- Round lid over the open hub of a robot's arm. It keeps dust and spatter off the screws inside and is taken off to reach them.
- The hub is 212 mm across at its widest. Inside its rounded edge the face is flat and machined, 205 mm across, with a 166 mm opening.
- M4 threads, four on a 180 mm circle, are in that face. They take M4 x 10 button-head screws, whose heads are 7.6 mm across and 2.2 mm high.
- Nothing in the hub stands above the face.
- No grease or pressure behind it; no load but a hand's push.
- It is seen from outside, so the screws should not stand proud.
- Two on each robot, 200 a year.

A shallow, visible lid without load suits moulded ABS. It is coloured through and needs no paint.

The lid is 198 mm across, so it stays 3.5 mm inside the edge of the flat face. A flat rim, about 17 mm wide, sits on the face round the opening. From there the skin rises to 9 mm in a gentle dome, about 3.5 mm thick, and the middle is dished by 2 mm. The dome makes the skin stiffer than a flat disc against a hand's push.

The four screws sit in 9 mm recesses that leave 3 mm of plastic under the heads. The rim is over 5 mm thick there, which gives the recesses their depth but may show slight sink marks. The rim slopes, so the recesses are shallowest at their outer edge. They are 2.3 mm deep there, and the 2.2 mm heads lie just below the rim. With 3.5 mm of plastic under them, the heads would stand up to 0.4 mm proud there.

All surfaces open in one direction, so the mould needs no slides. The gate is on the seating rim and must be trimmed flush, or the lid will rock. Hot spatter will mark the ABS.

The model, in CadQuery:

```python
"""Hub cover."""

import cadquery as cq

CLEAR = {3: 3.4, 4: 4.5, 5: 5.5, 6: 6.6, 8: 9, 10: 11, 12: 13.5, 16: 17.5}  # ISO 273 medium
HUB_COVER_PCD = 180
HUB_COVER_SCREWS = 4
HUB_COVER_D = 198


def outline(points):
    """A sketch through corners (u, v), or (u, v, radius) where they are rounded."""
    sketch = cq.Sketch().polygon([p[:2] for p in points + points[:1]])
    for u, v, radius in (p for p in points if len(p) > 2):
        corner = cq.selectors.NearestToPointSelector((u, v, 0))
        sketch = sketch.reset().vertices(corner).fillet(radius)
    return sketch.reset()


def screw_rods(d, z0, z1):
    """Rods on the bolt circle, which straddles the x axis."""
    return (
        cq.Workplane("XY", origin=(0, 0, z0))
        .polarArray(HUB_COVER_PCD / 2, 180 / HUB_COVER_SCREWS, 360, HUB_COVER_SCREWS)
        .circle(d / 2)
        .extrude(z1 - z0)
    )


r = HUB_COVER_D / 2
profile = outline([(0, 3.5), (33.5, 3.5), (35.5, 5.5), (45, 5.5, 100), (r - 17, 2.7), (r - 16.8, 0), (r, 0), (r - 0.2, 5, 3), (45, 9, 100), (34, 9), (32, 7), (0, 7)])

cover = cq.Workplane("XZ").placeSketch(profile).revolve(360, (0, 0, 0), (0, 1, 0))
cover = cover.cut(screw_rods(9, 3, 10))  # deep enough for the heads where the rim is lowest
cover = cover.cut(screw_rods(CLEAR[4], 0, 4))

result = cover
```
